A round cable bundle 46 mm thick runs along a moving robot arm, and at three places it must be held down on a flat face without being crushed, by M6 threads 80 mm apart, one on each side of it. The loops beyond the clamp swing with the arm and tug at it with up to 100 N in any direction. The parts are exposed to dust, the harness must be replaceable without threading it through, and 900 are needed a year.

The bundle has to come out sideways, so I use an open hat that is screwed down over it. It is laser-cut from 2.28 mm S235, bent four times and painted. Inside it is 46 mm wide and 46 mm high, so the bundle touches without being squeezed. The hat alone therefore doesn't hold it lengthwise: a 100 N tug along the bundle would pull it through. So a 4.8 mm cable tie goes round the bundle, tight against each edge of the hat, two for each clamp. Drawn to 80 N, a tie presses on the bundle with 2π × 80 = 500 N in all, and at a friction of 0.3 it holds 150 N. The ties are put on loose before the hat is screwed down, then pushed against its edges and drawn tight. They are cut off when the harness is changed.

The width of 44 mm spreads the load and stiffens the legs. A 100 N sideways tug at the top, shared by two legs, gives 50 × 46 / 38 = 60 MPa. Each foot has 22 mm of straight sheet. The 6.6 mm hole sits about 12 mm from the bend, so the screw head lies on flat metal. The feet are bent first, while the press brake can still reach them.

The model, in CadQuery:

```python
"""Harness clamp."""

import cadquery as cq

GAUGE_13 = 2.28
CLEARANCE = {4: 4.5, 5: 5.5, 6: 6.6, 8: 9, 10: 11, 12: 13.5, 16: 17.5, 20: 24}
HARNESS_D = 46  # the hat only touches the bundle: a cable tie against each edge holds it lengthwise
CLAMP_WIDTH = 44
CLAMP_PITCH = 80

CLAMP_SCREWS = [(-CLAMP_PITCH / 2, 0), (CLAMP_PITCH / 2, 0)]
CLAMP_MIDDLE = 22 + 2 * GAUGE_13 + HARNESS_D / 2

foot = CLAMP_MIDDLE - 2 * GAUGE_13 - HARNESS_D / 2
side = HARNESS_D - 3 * GAUGE_13
inner = GAUGE_13  # bend radii
outer = 2 * GAUGE_13

# Half of the hat, from the end of one foot to the middle of the crown
half = (
    cq.Workplane("XZ")
    .hLine(foot)
    .tangentArcPoint((outer, outer))
    .vLine(side)
    .tangentArcPoint((inner, inner))
    .hLineTo(CLAMP_MIDDLE)
    .vLine(GAUGE_13)
    .hLineTo(foot + outer + inner)
    .tangentArcPoint((-outer, -outer))
    .vLine(-side)
    .tangentArcPoint((-inner, -inner))
    .hLineTo(0)
    .close()
    .extrude(CLAMP_WIDTH / 2, both=True)
)
piece = half.mirror("YZ", (CLAMP_MIDDLE, 0, 0), union=True)

# Clearance holes for the screws
result = (
    piece.copyWorkplane(cq.Workplane("XY", origin=(CLAMP_MIDDLE, 0, GAUGE_13)))
    .pushPoints(CLAMP_SCREWS)
    .hole(CLEARANCE[6], GAUGE_13 + 1)
)
```
